Four hundred a year are needed of this side wall for a fording vehicle's hull, which also has to carry the cargo deck. From the hull's middle and the ground, its outer face lies 300 mm out; the belly sheet's edge runs level at 180 mm to 495 mm fore and aft, then slopes to 215 mm at 570 mm; 40 mm square cross tubes, 505 to 545 mm high, butt against both ends and reach 340 mm out; and the deck's 40 mm wide feet stand at 545 mm, centred 320 mm out, with M10 bolts 36 and 514 mm fore and aft, a 20 mm cable grommet between them, and up to 1 kN of lift from lashings. Two axle pads, 166 x 150 mm, centred 397.5 mm fore and aft and 290 mm high, each bring 1.2 kN and 500 N m from a wheel and up to 6 kN from a chain, which ribs 143 mm apart take up from behind; M12 bolts for end fittings sit at 535 mm, 345 and 400 mm high, and a 16 mm connector at the middle, 480 mm high.

The wall has to be tight and also give the deck a seat. I fold both from one 2 mm S235 sheet: the top turns outward into a ledge 40 mm wide, then down into a lip that ends at 505 mm. The lip makes the ledge a stiff channel, and its profile matches the cross tubes, so its ends weld straight to them. A separate angle for the deck would add a long seam.

Behind each axle pad I cut an opening of 146.4 x 138 mm. The ribs pass through it and are welded straight to the pad, so the 500 N m doesn't bend the thin skin. The pad still laps the sheet by 6 mm or more on every side for a tight weld.

All holes are symmetrical fore and aft, so the same piece, turned half round, serves both sides. The cut edges are rounded by 0.3 mm for hands; at 1,140 mm the sheet is brushed flat before folding.

The model, in CadQuery:

```python
"""Hull side."""

import cadquery as cq

AXLE_Y = 390
AXLE_Z = 290
HULL_X, HULL_Y, BELLY_Z, HULL_TOP, HULL_T = 300, 570, 180, 545, 2
CHIN_Y, CHIN_Z = 495, 215
TUBE = 40
LEDGE_X = HULL_X + TUBE
EDGE_BREAK = 0.3  # a round on the cut edges of the outline, brushed onto the blank, which is too long for the tumbler
UPRIGHT_X, UPRIGHT_Y, BOLT_OFFSET = HULL_X + TUBE / 2, (-550, 0, 550), 36
DECK_BOLTS = [(UPRIGHT_X, y + way * BOLT_OFFSET) for low, high in zip(UPRIGHT_Y, UPRIGHT_Y[1:]) for y, way in ((low, 1), (high, -1))]
END_BOLTS = [(535, 345), (535, 400)]  # y and z of the bolts of bumper and tow eyes
CONNECTOR_AT = (0, 480)
CONNECTOR_D = 16
DUCT_D = 20
TAKE_UP = (-3, 18)
PAD_Y = AXLE_Y + sum(TAKE_UP) / 2
PAD_CUT_OUT = (146.4, 138)
CLEAR = {3: 3.2, 4: 4.5, 5: 5.5, 6: 6.6, 8: 9, 10: 11, 12: 13.5}


def cut_edges(sheet, t):
    """The edges along which the two sides of a sheet, t thick, meet its cut outline."""
    # neither the short edges across the thickness nor the long lines of the bends
    return sheet.edges().filter(
        lambda e: e.Length() > 1.1 * t
        and not (e.BoundingBox().ylen > HULL_Y and e.Center().z > HULL_TOP - TUBE / 2)
    )


PAD_SPOTS = [(-PAD_Y, AXLE_Z), (PAD_Y, AXLE_Z)]
HULL_LINE = [(-HULL_Y, HULL_TOP), (-HULL_Y, CHIN_Z), (-CHIN_Y, BELLY_Z), (CHIN_Y, BELLY_Z), (HULL_Y, CHIN_Z), (HULL_Y, HULL_TOP)]


def make_hull_side(edge_break=EDGE_BREAK):
    """Its top is folded out and down into the ledge that carries the deck."""
    bend_z = HULL_TOP - 2 * HULL_T  # the bends have an inside radius of HULL_T
    side = (
        cq.Workplane("XZ")
        .moveTo(HULL_X, BELLY_Z)
        .lineTo(HULL_X, bend_z)
        .tangentArcPoint((HULL_X + HULL_T, HULL_TOP - HULL_T), relative=False)
        .lineTo(LEDGE_X - 2 * HULL_T, HULL_TOP - HULL_T)
        .tangentArcPoint((LEDGE_X - HULL_T, bend_z), relative=False)
        .lineTo(LEDGE_X - HULL_T, HULL_TOP - TUBE)
        .lineTo(LEDGE_X, HULL_TOP - TUBE)
        .lineTo(LEDGE_X, bend_z)
        .tangentArcPoint((LEDGE_X - 2 * HULL_T, HULL_TOP), relative=False)
        .lineTo(HULL_X + HULL_T, HULL_TOP)
        .tangentArcPoint((HULL_X - HULL_T, bend_z), relative=False)
        .lineTo(HULL_X - HULL_T, BELLY_Z)
        .close()
        .extrude(HULL_Y, both=True)
    )
    side = side.intersect(cq.Workplane("YZ").polyline(HULL_LINE).close().extrude(LEDGE_X))
    if edge_break:
        side = cut_edges(side, HULL_T).fillet(edge_break)

    wall = cq.Workplane("YZ", origin=(HULL_X, 0, 0))
    pads = wall.pushPoints(PAD_SPOTS).rect(*PAD_CUT_OUT).extrude(-HULL_T).edges("|X").fillet(6)
    end_bolts = (
        wall.pushPoints([(way * y, z) for way in (-1, 1) for y, z in END_BOLTS])
        .circle(CLEAR[12] / 2)
        .extrude(-HULL_T)
    )
    connector = wall.pushPoints([CONNECTOR_AT]).circle(CONNECTOR_D / 2 + 0.25).extrude(-HULL_T)

    top = cq.Workplane("XY", origin=(0, 0, HULL_TOP))
    deck_bolts = top.pushPoints(DECK_BOLTS).circle(CLEAR[10] / 2).extrude(-HULL_T)
    duct = top.pushPoints([(UPRIGHT_X, 0)]).circle(DUCT_D / 2).extrude(-HULL_T)

    return side.cut(pads).cut(end_bolts).cut(connector).cut(deck_bolts).cut(duct)


result = make_hull_side()
```
